On a robot's hollow upper arm there is an opening through which the fitter draws the harness. Once the cables are in, it has to be closed, and the closure must carry the end of a flexible conduit.

All positions are from the opening's centre. The opening is 62 × 36 mm with 12 mm corners. Round it lies a machined flat, 98 × 56, with four M4 threads on an 82 × 40 rectangle. The conduit ends in a bought 90° elbow with an M32 × 1.5 thread and, at its foot, a lock nut 38 mm across flats that holds it at any angle. The nut stays outside the arm, and 10 mm of thread lies beyond it. It belongs on the centre. The conduit is Ø28.5 and 700 mm long, and tugs gently as the shoulder moves. The joint must meet IP54. Plan for 400 a year.

The piece is both a lid and a threaded mount. I make it a flat plate, laser-cut from 4 mm S235 and then tapped; at 400 a year that needs no tooling.

Thickness follows from the thread. Four millimetres gives M32 × 1.5 about 2.7 turns, which is enough because the elbow's lock nut clamps it. The rest of the 10 mm thread projects into the opening, with 2 mm of room on each long side.

The plate measures 96 × 54 mm. It overlaps the opening by 17 mm at the ends and 9 mm along the sides, a broad land for liquid gasket. The elbow's thread gets the same gasket before the lock nut is tightened, since a parallel thread does not seal by itself. Four countersunk M4 screws on the 82 × 40 pattern lie flush. With them out, plate and elbow lift away and the whole opening is free for the harness.

CAD program (build123d, mm):

```python
"""Hatch."""

import math
from dataclasses import dataclass
from build123d import *

STOCK = 3
COARSE = {3: 0.5, 4: 0.7, 5: 0.8, 6: 1, 8: 1.25, 10: 1.5, 12: 1.75, 16: 2}
CLEAR = {3: 3.4, 4: 4.5, 5: 5.5, 6: 6.6, 8: 9, 10: 11, 12: 13.5}
SUNK_HEAD = 2.24  # ISO 10642, times the thread
POINT = math.tan(math.radians(20))  # of a 140 degree drill, times its radius
LARGEST_DRILL = 25  # the hole for a larger tap is milled, with a flat floor
WAYS = {"+X": (1, 0, 0), "-X": (-1, 0, 0), "+Y": (0, 1, 0), "-Y": (0, -1, 0), "+Z": (0, 0, 1), "-Z": (0, 0, -1)}


def polar(r, angle, about=(0, 0)):
    return about[0] + r * math.cos(math.radians(angle)), about[1] + r * math.sin(math.radians(angle))


def grid_of(w, h, about=(0, 0), turn=0):
    return [polar(b * h / 2, turn + 90, polar(a * w / 2, turn, about)) for a, b in ((1, 1), (-1, 1), (-1, -1), (1, -1))]


def belt(wheels, less=0):
    """The outline of a belt laid anticlockwise round wheels (x, y, r); a negative r presses it in. less: so much smaller all round."""
    wheels = [(Vector(x, y), r - less) for x, y, r in wheels]
    runs = []
    for (a, ra), (b, rb) in zip(wheels, wheels[1:] + wheels[:1]):
        way = (b - a).normalized().rotate(Axis.Z, math.degrees(math.asin((ra - rb) / (b - a).length)))
        out = Vector(way.Y, -way.X)
        runs.append((a + out * ra, b + out * rb, way))
    edges = []
    for (_, end, way), (start, far, _) in zip(runs[-1:] + runs[:-1], runs):
        if (end - start).length > 1e-6:
            edges.append(Edge.make_tangent_arc(end, way, start))
        edges.append(Edge.make_line(start, far))
    return Face(Wire(edges))


def outline(*corners):
    """A polygon of corners (x, y) or (x, y, radius)."""
    points = [Vector(*c[:2]) for c in corners]
    if sum(a.cross(b).Z for a, b in zip(points, points[1:] + points[:1])) < 0:
        points, corners = points[::-1], corners[::-1]
    wheels = []
    for before, p, after, c in zip(points[-1:] + points[:-1], points, points[1:] + points[:1], corners):
        a, b, r = (before - p).normalized(), (after - p).normalized(), c[2] if len(c) > 2 else 0
        centre = p + (a + b).normalized() * (r / math.sin(math.radians(a.get_angle(b)) / 2)) if r else p
        wheels.append((centre.X, centre.Y, math.copysign(r, b.cross(a).Z)))
    return belt(wheels)


def panel(w, h, r, at=(0, 0), turn=0):
    return outline(*[(*p, r) for p in grid_of(w, h, at, turn)])


@dataclass(frozen=True)
class Cut:
    """Like features, machined from one way into the face that lies at level on that axis; spots are given on the other two axes.
    kind: drill, tap, ream, sink (countersink), spot (flat-bottomed), seat (bored), groove, ring (a round face) or flat (a face or pocket)."""

    kind: str
    way: str
    level: float
    spots: list
    d: float = 0
    depth: float = 0
    pitch: float = 0  # of a fine thread
    through: float = 0  # depth of the drill, where a tapped or reamed hole runs on
    lead: float = 0  # lead-in chamfer
    inner: float = 0  # ring: left standing inside this diameter; groove: its width
    size: tuple = ()  # flat: length, width, corner radius
    turn: float = 0
    above: float = STOCK + 1  # metal over the level that the tool clears
    seats: tuple = ()  # of slanted holes, in place of way, level and spots: each comes in against its seat's z

    def point(self, u, v, level):
        return Vector({"X": (level, u, v), "Y": (u, level, v), "Z": (u, v, level)}[self.way[1]])

    def places(self, lift=0):
        if self.seats:
            return [seat * Pos(0, 0, lift) for seat in self.seats]
        way = Vector(WAYS[self.way])
        return [Plane(self.point(*s, self.level) + way * lift, self.point(*polar(1, self.turn), 0), way).location for s in self.spots]

    @property
    def step(self):
        return self.pitch or COARSE[self.d]

    @property
    def pilot(self):
        """Diameter and depth of the drill that goes before a tap or reamer."""
        if self.kind == "tap":
            return round(self.d - self.step + 0.01, 1), self.through or self.depth + 3 * self.step
        return self.d - 0.2, self.through or self.depth + 1

    def cutter(self):
        r, z, c = self.d / 2, -self.depth, self.lead
        if self.kind == "flat":
            return Solid.extrude(Pos(0, 0, z) * panel(*self.size), (0, 0, self.depth + self.above))
        mouth = [(0, self.above), (r + c, self.above)] + ([(r + c, 0), (r, -c)] if c else [])
        if self.kind in ("tap", "ream"):
            core, deep = self.pilot[0] / 2, -self.pilot[1]
            profile = mouth + [(r, z), (core, z), (core, deep), (0, deep - core * POINT * (2 * core <= LARGEST_DRILL))]
        elif self.kind == "drill":
            profile = mouth + [(r, z), (0, z - r * POINT)]
        elif self.kind == "sink":
            profile = mouth + [(r, z), (0, z - r)]
        elif self.kind == "groove":
            profile = [(0, z), (r, z), (r, z + self.inner), (0, z + self.inner)]
        elif self.kind == "ring":
            profile = [(self.inner / 2, self.above), (r, self.above), (r, 0), (self.inner / 2, 0)]
        else:
            profile = mouth + [(r, z), (0, z)]
        return Solid.revolve(Plane.XZ * outline(*profile), 360, Axis.Z)


def machine(cuts):
    add([place * cutter for cut in cuts.values() for cutter in [cut.cutter()] for place in cut.places()], mode=Mode.SUBTRACT)


GLAND_PITCH = 1.5
PLATE_T = 4
PLATE_SCREW = 4
HUB_ELBOW_THREAD = 32
HATCH = (96, 54, 6)
HATCH_SCREWS = (82, 40)


def plate_holes(screws):
    return {"screws": Cut("drill", "+Z", PLATE_T, screws, CLEAR[PLATE_SCREW], PLATE_T + 1), "countersinks": Cut("sink", "+Z", PLATE_T, screws, SUNK_HEAD * PLATE_SCREW)}


def plate_cuts(screws, gland, size):
    return plate_holes(screws) | {"gland": Cut("tap", "+Z", PLATE_T, [gland], size, PLATE_T + 3, GLAND_PITCH, PLATE_T + 6)}


HATCH_CUTS = plate_cuts(grid_of(*HATCH_SCREWS), (0, 0), HUB_ELBOW_THREAD)
size = HATCH
thickness = PLATE_T
holes = ()
d = 0
windows = ()
cuts = HATCH_CUTS

with BuildPart() as piece:
    with BuildSketch():
        RectangleRounded(*size)
        for window in windows:
            add(window, mode=Mode.SUBTRACT)
        if holes:
            with Locations(*holes):
                Circle(d / 2, mode=Mode.SUBTRACT)
    extrude(amount=thickness)
    if cuts:
        machine(cuts)

result = piece.part
```
